This is the fixed part of a tiny outrunner motor that drives a 2-inch propeller at up to 60,000 rpm. With z measured along the shaft from the face on the aircraft's frame, four M2 screws on a 9 mm circle come in 2.5 mm, two ball bearings of 2 x 5 x 2.5 mm have their outer ends at z = 0 and z = 10.4, a stator with a 6.04 mm bore sits from z = 4.6 to 9.6 with coils down to 3.8 and a ring of wire joints, 10 mm across, down to 2.9, and the spinning bell, 14.6 mm inside, starts at z = 3.9. Three 1 mm wires leave side by side between two of the screws; the propeller pushes towards the frame with 2 N, the stator's torque peaks at 15 mN m, and 6,000 bases are made a year.

True bearing seats matter most at 60,000 rpm, so the piece is turned in 7075-T6; it is then milled, tapped and anodised, with both bearing seats plugged against the coat. A coat of 0.01 mm grows by about half its thickness on each side, so it would narrow the seats by 0.01 mm and double the press.

The flange is 2.5 mm thick, which uses all the thread the screws offer and stays under the wire joints. Its 12.4 mm diameter leaves 0.7 mm outside the M2 holes. Four coves of 3 mm radius between the screws let the wires out. One would do, but four let the base be fitted any way round.

A 6 mm tube carries the stator, which rests on a 6.6 mm collar at z = 4.6. The bearings go in from both ends, into 4.99 mm seats for a light press, against a shoulder with a 4.2 mm bore. Their centres are then 7.9 mm apart. The tube's wall is only 0.5 mm at the seat away from the flange, which is why the press is light.

The part in build123d (millimetres):

```python
"""Motor base."""

from functools import cache
from build123d import *

M2 = 2
MOTOR_PCD = 9  # four M2 on a 9 mm circle: the mount of 11xx to 14xx motors
BASE_T, BASE_D, BASE_COVE_R, BASE_COVE_AT = 2.5, 12.4, 3, 7.2
COLLAR_D, TUBE_D, TUBE_H, TUBE_BORE = 6.6, 6, 10.4, 4.2
BEARING_D = 5
BEARING_W = 2.5
BEARING_FIT = 0.01
STATOR_Z = 4.6
LEAD_IN = 0.15
ABOVE = (Align.CENTER, Align.CENTER, Align.MIN)


def turned(points):
    """The half section (radius, z) of a round piece."""
    with BuildSketch(Plane.XZ, mode=Mode.PRIVATE) as sketch:
        Polygon(*points, align=None)
    return sketch.sketch


def base_outline():
    with BuildSketch(mode=Mode.PRIVATE) as outline:
        Circle(BASE_D / 2)
        with PolarLocations(BASE_COVE_AT, 4, start_angle=45):
            Circle(BASE_COVE_R, mode=Mode.SUBTRACT)
    return outline.face()


@cache
def make_motor_base():
    seat = (BEARING_D - BEARING_FIT) / 2
    with BuildPart() as base:
        revolve(turned([(seat + LEAD_IN, 0), (BASE_D / 2, 0), (BASE_D / 2, BASE_T), (COLLAR_D / 2, BASE_T), (COLLAR_D / 2, STATOR_Z), (TUBE_D / 2, STATOR_Z),
                        (TUBE_D / 2, TUBE_H - LEAD_IN), (TUBE_D / 2 - LEAD_IN, TUBE_H), (seat + LEAD_IN, TUBE_H), (seat, TUBE_H - LEAD_IN), (seat, TUBE_H - BEARING_W),
                        (TUBE_BORE / 2, TUBE_H - BEARING_W), (TUBE_BORE / 2, BEARING_W), (seat, BEARING_W), (seat, LEAD_IN)]), Axis.Z)
        extrude(base_outline(), TUBE_H, mode=Mode.INTERSECT)
        with PolarLocations(MOTOR_PCD / 2, 4):
            Cylinder(M2 / 2, BASE_T, align=ABOVE, mode=Mode.SUBTRACT)
    return base.part


result = make_motor_base()
```
